A wave spring on a motor shaft loads a small slip clutch, and its other end needs something to stand on. The spring is 32 mm outside, 25.2 mm inside, and pushes with 270 N.

The only firm footing is the rear bearing's inner ring, 25 mm bore and 28.8 mm outside. Take its rear face as datum. The spring must start 1.3 mm behind it. All of this turns with the shaft, at up to 3,000 rpm, while the bearing's outer ring stands still, flush with the inner. A separate spring washer of 33.6 mm bore lies on that outer ring, and from 1 mm behind the datum the motor case closes in to 34 mm. Nothing that turns may touch these.

The shaft's journal is 25 mm and runs through. Sixty a year.

The spring is wider than the ring that has to carry it, so the seat is a stepped washer: narrow where it stands, wide where it carries.

The foot is 28.5 mm across and 0.5 mm high, just inside the inner ring's edge. Above it a rim 0.8 mm thick spreads to the spring's 32 mm. The step holds the rim half a millimetre off the standing outer ring. A plain washer of 32 mm would rub on it under the spring's force. The rim also passes inside the 33.6 mm washer with 0.8 mm to spare all round.

The load is small: 270 N on 143 mm² of foot is 2 MPa. The rim stands out only 1.75 mm beyond the foot, so 0.8 mm is enough.

The bore is 25.1 mm, to slide over the journal when the clutch is taken apart. I turn the seat from 303 stainless tube and part it off; that steel cuts cleanly and needs no plating.

CAD program (OpenSCAD, mm):

```openscad
/* Large clutch seat. Stands on the rear bearing's inner ring, and keeps the spring off the outer one.
Z runs rearward along the shaft's axis; the datum, the inner ring's rear face, lies at z = 83. */

$fn = 96;

case_back = 85;
bearing_bore = 25;  // 6805
bearing_inner_ring = 28.8;
bearing_width = 7;
bearing_z = 76;  // the rear bearing
friction_washer = 1.5;
clutch_spring_outside = 32;
clutch_spring_fitted = 2.7;
star_thick = 3;
solenoid_height = 10;
SPIGOT_PLAY = 0.1;
CLUTCH_FLANGE = 0.8;

pin_z = case_back + solenoid_height / 2;
star_z = pin_z - star_thick / 2;
clutch_z = star_z - friction_washer - clutch_spring_fitted;  // The seat of the clutch's spring.

bore = (bearing_bore + SPIGOT_PLAY) / 2;
hub = bearing_inner_ring / 2 - 0.15;
rim = clutch_spring_outside / 2;
low = bearing_z + bearing_width;
top = clutch_z;

module seat() {
    rotate_extrude()
        polygon([
            [bore, low],
            [hub, low],
            [hub, top - CLUTCH_FLANGE],
            [rim, top - CLUTCH_FLANGE],
            [rim, top],
            [bore, top]
        ]);
}

seat();
```
